The cabinet and pulse generator of our wire EDM stand apart, and their cables plug in at a recess in the machine's bed. Design the panel that carries the five sockets.

The recess is 332 mm wide, 130 high and 72 deep. Its back is an iron frame round a window of 288 x 94 mm, through which the cables leave. From the window's centre:

- Power, motor and signal sockets sit at x = -96, -16 and +80, all 3 mm low. Their bodies behind the panel are 52, 46 and 24 mm in diameter. Their flanges take M3 screws on squares of 52, 46 and 28 mm.
- Two insulated spark sockets with M20 x 1 threads sit at x = +43, 23 mm above and below centre. Each has a nut behind the panel.

Plugs are pushed and pulled by hand. Water-based fluid can splash in, and the power socket carries 380 V. The bed is earthed. We need 50 a year.

Five sockets have to stand firm in a damp recess, so the panel is one flat plate of stainless 304, laser cut and tapped. It needs no paint.

It measures 326 x 124 mm and leaves 3 mm to the recess on each side. Four M4 screws at 308 x 106 mm fall outside the 288 x 94 mm window, where there is iron to hold them.

The three large holes are 53, 47 and 25 mm, which leaves 0.5 mm round each socket's body. The M3 screws of the flanges go into threads in the plate itself. At 3.04 mm thick it gives them 3.04 / 0.5 = 6 turns, so nobody has to hold twelve nuts behind a panel that is already in place. The spark sockets get plain holes of 20.4 mm, and their nuts are tightened before the panel goes in.

Metal on metal doesn't keep the fluid out. It would creep between plate and frame, and through the gaps round the sockets, to the live terminals behind. So the panel is set on a 3 mm bead of neutral-cure silicone round the window, inside the four M4 screws, and each of the five sockets on a bead under its rim. The M3 threads run right through the plate, so each M3 head is covered with a dab of silicone once it is tight. The M4 threads stay free of paint and silicone, because these screws earth the panel through the bed.

The model, in build123d:

```python
"""Socket panel, drawn lying on its back. The origin is at the window's centre, on the iron frame; y is up in the recess, and z points out of it."""

from dataclasses import dataclass
from functools import cache
from itertools import count
from build123d import *

PLATE = 3.04
SNUG = 0.02
BED_W = 1210
RECESS_X, RECESS_Z, RECESS_W, RECESS_H, RECESS_D = -612, 101, 332, 130, 72
POWER_SOCKET, MOTOR_SOCKET, SIGNAL_SOCKET = (-96, 56, 52), (-16, 50, 46), (80, 28, 28)  # place, shell, screw square
SOCKET_DROP = -3
SPARK_SOCKET = (43, 20, 46)
PITCH = {3: 0.5, 4: 0.7, 5: 0.8, 6: 1, 8: 1.25, 10: 1.5, 12: 1.75, 16: 2, 20: 2.5}
CLEARANCE = {3: 3.4, 4: 4.5, 5: 5.5, 6: 6.6, 8: 9, 10: 11, 12: 13.5, 16: 17.5}
COUNTERBORE = {3: 6.5, 4: 8, 5: 10, 6: 11, 8: 15, 10: 18, 12: 20}
CAP_HEAD = {3: (5.5, 2.5), 4: (7, 3), 5: (8.5, 4), 6: (10, 5), 8: (13, 6), 10: (16, 8), 12: (18, 10), 16: (24, 14)}  # diameter, key
BUTTON_HEAD = {3: (5.7, 2), 4: (7.6, 2.5), 5: (9.5, 3)}
HEX_HEAD = {8: (13, 5.3), 10: (16, 6.4), 12: (18, 7.5)}  # across flats, height
CAP = "ISO4762"
BUTTON = "ISO7380"
HEX = "ISO4017"
GRUB = "ISO4026"
DOWEL = "ISO2338"
CUT = Mode.SUBTRACT
RIGHT = (1, 0, 0)
BACK = (0, 1, 0)
UP = (0, 0, 1)
ACROSS = {"x": (Plane.YZ, RIGHT), "y": (Plane.XZ, BACK), "z": (Plane.XY, UP)}
Z_TO_FRONT = Rot(90, 0, 0)


def wide(size, middle=0):
    return middle - size / 2, middle + size / 2


def grid(xs, ys, zs):
    """All points with these coordinates; a single number stands for itself."""
    xs, ys, zs = (v if isinstance(v, (tuple, list)) else (v,) for v in (xs, ys, zs))
    return [(x, y, z) for x in xs for y in ys for z in zs]


def heading(frame, way):
    return [round(v, 6) for v in (frame * Pos(way)).position - frame.position]


def facing(frame, point, out):
    """A frame on a face, with +z out of it."""
    return frame * Location(Plane(point, z_dir=out))


def outline(points):
    """A closed sketch; a third number rounds that corner."""
    with BuildSketch() as sketch:
        Polygon(*[p[:2] for p in points], align=None)
        for radius in sorted({p[2] for p in points if len(p) > 2}):
            fillet([sketch.vertices().sort_by_distance((*p[:2], 0))[0] for p in points if p[2:] == (radius,)], radius)
    return sketch.sketch


def push(axis, sketch, span, mode=Mode.ADD):
    """Extrudes a sketch over a span of an axis. Its coordinates are y, z across x; x, z across y; x, y across z."""
    plane, way = ACROSS[axis]
    extrude(Pos(Vector(way) * min(span)) * (plane * sketch), abs(span[1] - span[0]), dir=way, mode=mode)


def pads(axis, spans_u, spans_v, span, radius=0, mode=Mode.ADD):
    """A rectangle for each pair of spans, with rounded corners."""
    with BuildSketch() as sketch:
        for u in spans_u:
            for v in spans_v:
                with Locations((sum(u) / 2, sum(v) / 2)):
                    size = abs(u[1] - u[0]), abs(v[1] - v[0])
                    RectangleRounded(*size, radius) if radius else Rectangle(*size)
    push(axis, sketch.sketch, span, mode)


def slab(xs, ys, zs, radius=0, mode=Mode.ADD):
    pads("z", [xs], [ys], zs, radius, mode)


def rounds(axis, diameter, span, centres=((0, 0),), mode=Mode.ADD):
    with BuildSketch() as sketch:
        with Locations(*centres):
            Circle(diameter / 2)
    push(axis, sketch.sketch, span, mode)


def bore(axis, diameter, span, centres=((0, 0),)):
    rounds(axis, diameter, span, centres, CUT)


def hexagon(axis, flats, span, mode=Mode.ADD):
    with BuildSketch() as sketch:
        RegularPolygon(flats / 2, 6, major_radius=False)
    push(axis, sketch.sketch, span, mode)


def turned(axis, profile, mode=Mode.ADD):
    """Revolves a profile of (radius, place along the axis) points."""
    plane, about = {"x": (Plane.YX, Axis.X), "y": (Plane.XY, Axis.Y), "z": (Plane.XZ, Axis.Z)}[axis]
    revolve(plane * outline(profile), about, mode=mode)


def stepped(axis, start, steps, lead_in=0.5):
    """A shaft of (diameter, end) steps, with both ends chamfered."""
    profile = []
    for diameter, end in steps:
        profile += [(diameter / 2, start), (diameter / 2, end)]
        start = end
    (r0, first), *middle, (r1, last) = profile
    turned(axis, [(0, first), (r0 - lead_in, first), (r0, first + lead_in), *middle, (r1, last - lead_in), (r1 - lead_in, last), (0, last)])


@cache
def screw(standard, d, length):
    with BuildPart() as part:
        turned("z", [(0, -length), (d / 2 - 0.4, -length), (d / 2, 0.4 - length), (d / 2, 0), (0, 0)])
        if standard == CAP:
            head, key = CAP_HEAD[d]
            turned("z", [(0, 0), (head / 2, 0), (head / 2, 0.9 * d), (0.45 * head, d), (0, d)])
            hexagon("z", key, (0.45 * d, d), CUT)
        elif standard == BUTTON:
            head, key = BUTTON_HEAD[d]
            turned("z", [(0, 0), (head / 2, 0), (head / 2, 0.15 * d), (0.27 * head, 0.55 * d, 0.4 * d), (0, 0.55 * d)])
            hexagon("z", key, (0.2 * d, d), CUT)
        elif standard == HEX:
            hexagon("z", HEX_HEAD[d][0], (0, HEX_HEAD[d][1]))
        elif standard == GRUB:
            hexagon("z", d / 2, (-0.45 * d, 0), CUT)
    return part.part


@cache
def plain_pin(d, length, lead_in):
    with BuildPart() as part:
        stepped("z", 0, [(d, length)], lead_in)
    return part.part


def copies(name, count, first=1):
    return [f"{name}-{k}" for k in range(first, first + count)]


def put(names, way=UP, travel=100):
    """A step of the assembly."""
    return {"put": [names] if isinstance(names, str) else names, "from": list(way), "travel": travel}


@dataclass
class Screws:
    """Like screws or dowels at the same points of each frame. They come from `out`, pass `grip` before their thread, and lie `sink` deep.
    Those in a pocket leave it by the move `then`."""
    name: str
    standard: str
    d: int
    length: int
    grip: float
    frames: list
    points: list
    out: tuple
    sink: float = 0
    then: tuple = ()
    pitch: float = 0

    def __post_init__(self):
        self.pitch = self.pitch or PITCH[self.d]

    def seats(self, piece=Location()):
        """Where the heads bear, seen from a piece's frame."""
        return [piece.inverse() * facing(frame, point, self.out) for frame in self.frames for point in self.points]

    def placed(self):
        if self.standard == DOWEL:
            return [seat * Pos(0, 0, -self.length) * plain_pin(self.d, self.length, self.d / 10) for seat in self.seats()]
        return [seat * screw(self.standard, self.d, self.length) for seat in self.seats()]

    def names(self, frame=None):
        each = len(self.points)
        return copies(self.name, each * len(self.frames)) if frame is None else copies(self.name, each, frame * each + 1)

    def step(self, frame=None, beyond=1):
        at, travel = self.frames[frame or 0], self.length + self.sink + beyond
        if self.then:
            return {"put": self.names(frame), "path": [heading(at, Vector(self.out) * travel), heading(at, self.then)]}
        return put(self.names(frame), heading(at, self.out), travel)

    def steps(self):
        return [self.step(frame) for frame in range(len(self.frames))]


def cut_holes(holes):
    """Cuts holes of (mouth, diameter, depth) as one feature."""
    add([mouth * Solid.make_cylinder(d / 2, depth, -Plane.XY) for mouth, d, depth in holes if depth], mode=CUT)


def drill(piece, *groups):
    """Clearance holes and counterbores in the piece that stands at this frame."""
    seats = [(group, seat) for group in groups for seat in group.seats(piece)]
    cut_holes([*((seat, group.d + SNUG if group.standard == DOWEL else CLEARANCE[group.d], group.grip) for group, seat in seats),
               *((seat * Pos(0, 0, group.sink), COUNTERBORE[group.d], group.sink) for group, seat in seats if group.sink)])


def tap(piece, *groups):
    """Threads and dowels' seats, with room for the lead of tap or reamer."""
    cut_holes((seat * Pos(0, 0, -group.grip), group.d - SNUG * (group.standard == DOWEL), group.length - group.grip + 3.5 * group.pitch)
              for group in groups for seat in group.seats(piece))


SOCKET_PANEL = Pos(RECESS_X, RECESS_D - BED_W / 2, RECESS_Z) * Z_TO_FRONT
SOCKET_PANEL_SCREWS = Screws("Socket panel screw", BUTTON, 4, 10, PLATE, [SOCKET_PANEL], grid(wide(RECESS_W - 24), wide(RECESS_H - 24), PLATE), UP)
SOCKET_SCREWS = Screws("Socket screw", BUTTON, 3, 6, 3, [SOCKET_PANEL],
                       [p for x, _, square in (POWER_SOCKET, MOTOR_SOCKET, SIGNAL_SOCKET)
                        for p in grid(wide(square, x), wide(square, SOCKET_DROP), PLATE + 3)], UP)

with BuildPart() as part:
    slab(wide(RECESS_W - 6), wide(RECESS_H - 6), (0, PLATE), 4)  # set on a bead of silicone round the window, as are the sockets on the plate
    for x, shell, _ in (POWER_SOCKET, MOTOR_SOCKET, SIGNAL_SOCKET):
        bore("z", shell - 3, (0, PLATE), [(x, SOCKET_DROP)])
    bore("z", SPARK_SOCKET[1] + 0.4, (0, PLATE), [(SPARK_SOCKET[0], y) for y in wide(SPARK_SOCKET[2])])
    drill(SOCKET_PANEL, SOCKET_PANEL_SCREWS)
    tap(SOCKET_PANEL, SOCKET_SCREWS)

result = part.part
```
